Seal the box where a motor's power cable enters, to IP65 at 110 °C. Datum: the housing's flat at z = 0, x along the shaft toward its tip, origin under the middle of the cap.

The cap's outline is 30 mm in x by 34 mm in y. Its rim is about 1.6 mm wide and stops at z = 0.8, on two round feet of 4.8 mm at (2.3, ±14.5) that touch the housing. Round the inside of each foot the rim runs on as a land about 2 mm wide. The housing's flat is 33 mm wide in y; over the next 0.5 mm at each side it falls by 0.3 mm.

The cable is 5.8 mm thick and leaves toward +x with its centre at z = 6.5. The cap's end wall, from x = 13.4 to 15, has an arch of 4.4 mm radius round it, whose legs spread by 6° down to the housing. An inner wall ends at x = 9.

Keep clear: the slot for the wires (x −11.5 to −6.5, y ±7), a ring on the cable (x 3.4 to 7.4, 7.8 mm across), and an earth lug needing 7.4 mm at (−6.5, 11.2). We build 50,000 motors a year.

Two seals are wanted, one under the rim and one round the cable. As separate pieces they would leave a leak where they meet, at the foot of the arch. So gasket and bush are one moulding in HNBR, which stands 110 °C.

The gasket is 30 x 34 mm and 1 mm thick, squeezed by 20% when the cap's feet touch down. At y = ±17 its outer 0.5 mm overhangs the flat and isn't counted on, which leaves 1.1 mm of the rim's width to seal there. Notches open to the sides let the feet through; the seal passes inside them, under the cap's lands. The middle is cut away for the wires and the earth lug; the cable ring lies above the sheet.

The bush runs from x = 9.5 to 15, so it fills the end wall's arch and clears the inner wall by 0.5 mm. Its radius is 4.7 mm, 0.3 more than the arch. Its legs spread by the same 6°, so the cap wedges down over it and presses it inward from both sides, where straight legs would be scraped. The bore is 5.4 mm, 0.4 less than the cable, and so grips it before the cap is on.

CAD program (build123d, mm):

```python
"""Power grommet. The cap's gasket and the lead's bush in one, so that the seal runs unbroken round the rim and over the lead."""

import math
from build123d import *

GASKET_T = 1
RUBBER_GRIP = 0.4  # the bush's bore is so much smaller than the lead in it
CAP_Z = -69
CAP_L = 30
CAP_W = 34
CAP_SCREW = (2.3, 14.5)
CAP_FOOT_D = 4.8
POWER_LEAD_D, POWER_LEAD_H = 5.8, 6.5
BUSH_L = 5.5
BUSH_R = 4.7
BUSH_TAPER = 6
FORK_AT = 7.4
CRIMP_L = 4
EARTH_AT = (-6.5, 11.2)
LUG_ROOM = 7.4
WIRE_SLOT_Z, WIRE_SLOT_L, WIRE_SLOT_W = -78, 14, 5


def turned(point, angle):
    c, s = math.cos(math.radians(angle)), math.sin(math.radians(angle))
    return (point[0] * c - point[1] * s, point[0] * s + point[1] * c)


def both_sides(point):
    return [(point[0], point[1]), (point[0], -point[1])]


def lean(height, angle):
    return height * math.tan(math.radians(angle))


def figure(points, plane=Plane.XY):
    """A face through the points; a third number rounds that corner."""
    corners = [point[:2] for point in points]
    clockwise = sum(a[0] * b[1] - a[1] * b[0] for a, b in zip(corners, corners[1:] + corners[:1])) < 0
    with BuildSketch(plane) as sketch:
        Polygon(*(corners[::-1] if clockwise else corners), align=None)
        for x, y, *radius in points:
            if radius:
                fillet(sketch.vertices().sort_by_distance((x, y, 0))[0], radius[0])
    return sketch.sketch


def cap_recesses(width, z):
    """The two notches for the cap's feet, open to the gasket's sides."""
    with BuildSketch(Plane.XY.offset(z)) as sketch:
        with Locations(*both_sides((CAP_SCREW[0], CAP_SCREW[1] + 3))):
            SlotCenterToCenter(6, width, rotation=90)
    return sketch.sketch


def lead_arch(radius, taper, start, length):
    """An arch round the power lead from x = start, whose legs spread down to the housing by that angle."""
    y, rise = turned((radius, 0), taper)
    spring = POWER_LEAD_H + rise
    foot = y + lean(spring, taper)
    with BuildPart() as arch:
        with BuildSketch(Plane.YZ.offset(start)):
            with BuildLine():
                Polyline((-y, spring), (-foot, 0), (foot, 0), (y, spring))
                ThreePointArc((y, spring), (0, POWER_LEAD_H + radius), (-y, spring))
            make_face()
        extrude(amount=length)
    return arch.part


BUSH_FROM = CAP_L / 2 - BUSH_L


def power_lead_bore():
    with BuildPart() as bore:
        with BuildSketch(Plane.YZ.offset(BUSH_FROM)):
            with Locations((0, POWER_LEAD_H)):
                Circle((POWER_LEAD_D - RUBBER_GRIP) / 2)
        extrude(amount=BUSH_L)
    return bore.part


with BuildPart() as grommet:
    with BuildSketch() as plan:
        RectangleRounded(CAP_L, CAP_W, 0.5)
        add(cap_recesses(CAP_FOOT_D, 0), mode=Mode.SUBTRACT)
        back, front, side = WIRE_SLOT_Z - WIRE_SLOT_W / 2 - CAP_Z - 0.5, FORK_AT - CRIMP_L, WIRE_SLOT_L / 2 + 1.5
        x, y = [v + LUG_ROOM / 2 for v in EARTH_AT]
        add(figure([(back, -side, 2), (front, -side, 2), (front, side, 2), (x + 2, side, 1), (x, side + 2, 1), (x, y, 2), (back, y, 2)]), mode=Mode.SUBTRACT)
    extrude(plan.sketch, GASKET_T)
    add(lead_arch(BUSH_R, BUSH_TAPER, BUSH_FROM, BUSH_L))
    add(power_lead_bore(), mode=Mode.SUBTRACT)

result = grommet.part
```
